- Two plastic ring frames of an underwater vehicle must stand at a fixed distance. Four of these parts, one on each M6 tie rod, set it.
- Datum: the rear face of the forward frame's metal bush.
- A steel washer, 18 mm across and 1.6 thick, lies on that face. The next frame's bush begins 138 mm from it.
- Load: the rod's nut clamps the row with up to 6 kN, for years.
- Foam blocks slide over the part afterwards. They can be bored to suit, up to 14 mm.
- It must slide over the rod's thread by hand.
- Sea water, beside stainless steel.
- 200 a year.

Only the length is critical, since it sets the frames' pitch: 138 − 1.6 = 136.4 mm. So the part is plain drawn tube, sawn and then faced to length.

Tube of 10 × 1.5 mm in 6061 has a 7 mm bore, which passes over M6 with 0.5 mm a side. Its section is 40 mm², so 6 kN gives 150 MPa, well under the alloy's yield of about 276 MPa. As a column it is too stout for Euler's formula: π²EI/L² = 13.7 kN would mean 341 MPa, above yield. Johnson's gives 276 × (1 − 276 / (4 × 341)) = 220 MPa, or 8.8 kN, about 1.5 times the clamp, so it holds. A slim tube also takes little from the foam round it.

Anodising protects it from the sea only while the film is whole: at a scratch, the stainless steel beside it makes the aluminium pit. So the rod and the part's two faces get barrier paste at assembly. The faces must stay flat and square, as all the clamp goes through them.

CAD program (CadQuery, mm):

```python
"""Main spacer. z = 0 is its forward end, on the washer and 1.6 mm behind the datum; z runs aft."""

import cadquery as cq

SPACER_D = 10
SPACER_WALL = 1.5
FRAME_T = 12
MAIN_Y = 75
WASHER = {2: (2.2, 5, 0.3), 3: (3.2, 7, 0.5), 4: (4.3, 9, 0.8), 5: (5.3, 10, 1), 6: (6.4, 12, 1.6), "large 4": (4.3, 12, 1), "large 6": (6.4, 18, 1.6)}  # bore, outside, thickness
MAIN_BAY = 2 * MAIN_Y - FRAME_T
FRAME_WASHER_T = WASHER["large 6"][2]
length = MAIN_BAY - FRAME_WASHER_T

result = (
    cq.Workplane("XY")
    .circle(SPACER_D / 2)
    .circle(SPACER_D / 2 - SPACER_WALL)
    .extrude(length)
)
```
